- The closed hand of a humanoid robot. It has no moving fingers, pushes against doors and furniture, and softens falls.
- Datum: the wrist drive's output face, z pointing up the arm; x across the knuckles, y through the palm.
- It is held by a flat aluminium bar on the wrist's axis, 25 mm in x and 12 mm in y, which ends at z = −170.
- The wrist's casing ends at z = −104. It is 46 mm wide in x and 36 mm in y.
- Load: 2 kg carried at the hand, in any direction.
- Indoors, touched by people.
- 600 a year.

The bar carries the load, so the hand itself can be all rubber, with no skin or filler. It is pressed from one charge, and a slide forms the 25 × 12 mm pocket for the bar, 65 mm deep.

The body starts at z = −105, 1 mm below the wrist's casing, and ends at z = −198. That leaves 28 mm of rubber beyond the bar's end, where the knuckles strike. Round the bar there are at least 10 mm everywhere, so a blow from the side doesn't reach metal.

The outside is a stack of rounded rectangles, up to 82 mm wide, with corner radii of 7 mm. The front swells, draws in at z = −182 and comes out again at the knuckles, which gives the outline of a closed hand.

Adhesive in the pocket holds it. The bond covers 74 × 65 = 4,800 mm², so the 20 N of a 2 kg load hardly stresses it.

The model, in CadQuery:

```python
"""Fist."""

import cadquery as cq

FIST = [(-105, 30, -19, 16), (-113, 40, -21, 19), (-124, 41, -23, 23), (-129, 38, -23, 25), (-147, 38, -24, 33), (-152, 34, -24, 35), (-182, 31, -18, 16), (-187, 36, -16, 28), (-198, 35, -8, 28)]
CORE_W, CORE_T, CORE_END = 25, 12, -170


def fist_bar(top):
    return (
        cq.Workplane("XY", origin=(0, 0, CORE_END))
        .rect(CORE_W, CORE_T)
        .extrude(top - CORE_END)
    )


def fist_form():
    sections = [
        cq.Sketch()
        .rect(2 * half, front - back)
        .vertices()
        .fillet(7)
        .reset()
        .moved(cq.Location(cq.Vector(0, (back + front) / 2, z)))
        for z, half, back, front in FIST
    ]
    return cq.Workplane("XY").placeSketch(*sections).loft(ruled=True)


result = fist_form().cut(fist_bar(0))
```
